Design the tube that carries gas from a vacuum flange to a metal gasket. Datum: the flange's recess floor, z = 0.

- Flange: 14 mm H8 hole, z = 0 to 2.6, ending in a flat back with a 0.25 mm chamfer. Permanent, helium-tight joint at z = 0; a TIG bench is available. The tube sets its own height and squareness.
- Gasket: 19.8 x 11.2 x 0.7 mm, first touched at z = 38.1. Opposite bead: 14.5 mm circle. Tightening advances 0.23 mm on nickel and 0.45 mm on copper, half into each face.
- Sliding nut: 20.6 mm long, 15.5 mm bore with 0.35 mm chamfers, 19.8 mm flat nose. It enters from the flange end, travels at least 9 mm and pushes the tube at the gasket.
- The mating nut, 20.27 mm inside, passes over the head.
- 250 N sideways at z = 35.8; 1e-8 mbar; at least 2 l/s of air.
- 3,000 a year.

The tube is turned from 22 mm bar in 316L, whose low carbon suits the weld.

- **Tail:** 13.97 x 2.6 mm, so it ends flush for a TIG seam without filler. Its shoulder on the 15.2 mm shank sets height and squareness. An 11.5 mm counterbore leaves 1.2 mm of wall at the seam and keeps the weld out of the bore. Under 250 N at 35.8 mm this ring sees 62 MPa, against a yield of about 170.
- **Bore:** 10.4 mm, inside the gasket's hole, passes about 2.6 l/s.
- **Collar:** 20.15 mm clears the mating nut. Its back at z = 33.5 gives the sliding nut 10.3 mm of travel.
- **Bead:** 0.8 mm radius, 0.6 mm proud, on 14.5 mm. It bites 0.11 to 0.23 mm, so the flat face never touches the gasket.

Shoulder, shank and collar back are cut in one chucking. The bead comes last, in a collet, and is polished to Ra 0.1.

CAD program (build123d, mm):

```python
"""Gland."""

from math import radians, sqrt, tan
from build123d import *

LENGTH = 40.6  # seal face to bead crest
EDGE = 0.2  # broken edges
FLANGE_H = 5.1
RECESS_H = 2.5
HOLE_D = 14
GLAND_L = LENGTH - RECESS_H  # the tail ends level with the recess floor
SHANK_D, BORE_D = 15.2, 10.4
TAIL_PLAY, SEAT_R = 0.03, 0.1  # slip fit in the flange, and the edge of the tail's shoulder
TAIL_D, TAIL_L = HOLE_D - TAIL_PLAY, FLANGE_H - RECESS_H  # its shoulder sets length and squareness for the weld
RELIEF_D, RELIEF_L = 11.5, 1.5  # counterbore that thins the wall for the weld and keeps the seam out of the bore
TAPER_ANGLE, TAPER_R = 15, 1  # blends the counterbore into the bore
TAPER_L = (RELIEF_D - BORE_D) / 2 / tan(radians(TAPER_ANGLE))
HEAD_H, ROOT_R = 4.6, 0.25
COLLAR_D, COLLAR_H = 20.15, 1.3  # passes the female nut's minor diameter, 20.27 at least
PILOT_D, PILOT_R = 18.8, 0.5
BEAD_D, BEAD_R, BEAD_H = 14.5, 0.8, 0.6
LEAD_ANGLE, LEAD_R = 40, 0.4  # cone from the bead down into the bore
COLLAR_Z = GLAND_L - HEAD_H
FACE_Z = GLAND_L - BEAD_H
BEAD_W = 2 * sqrt(BEAD_R**2 - (BEAD_R - BEAD_H) ** 2)
LEAD_H = (BEAD_D - BEAD_W - BORE_D) / 2 * tan(radians(LEAD_ANGLE))


def corners(sketch, *points):
    """The vertices of a half section that lie at these (radius, height) points."""
    return [sketch.vertices().sort_by_distance((*p, 0))[0] for p in points]


back, step = (SHANK_D / 2, COLLAR_Z), (PILOT_D / 2, COLLAR_Z + COLLAR_H)
collar = [(COLLAR_D / 2, COLLAR_Z), (COLLAR_D / 2, COLLAR_Z + COLLAR_H)]
pilot, throat = (PILOT_D / 2, FACE_Z), (BORE_D / 2, FACE_Z - LEAD_H)
bead_in, bead_out = ((BEAD_D - BEAD_W) / 2, FACE_Z), ((BEAD_D + BEAD_W) / 2, FACE_Z)
relief, root, seat = (RELIEF_D / 2, RELIEF_L), (TAIL_D / 2, TAIL_L), (SHANK_D / 2, TAIL_L)
with BuildPart() as gland:
    with BuildSketch(Plane.XZ) as section:
        with BuildLine():
            Polyline(bead_in, throat, (BORE_D / 2, RELIEF_L + TAPER_L), relief, (RELIEF_D / 2, 0),
                     (TAIL_D / 2, 0), root, seat, back, *collar, step, pilot, bead_out)
            ThreePointArc(bead_out, (BEAD_D / 2, GLAND_L), bead_in)
        make_face()
        fillet(corners(section, root, back, step), ROOT_R)
        fillet(corners(section, seat), SEAT_R)
        fillet(corners(section, relief), TAPER_R)
        fillet(corners(section, *collar), EDGE)
        fillet(corners(section, pilot), PILOT_R)
        fillet(corners(section, throat), LEAD_R)
    revolve(axis=Axis.Z)

result = gland.part
```
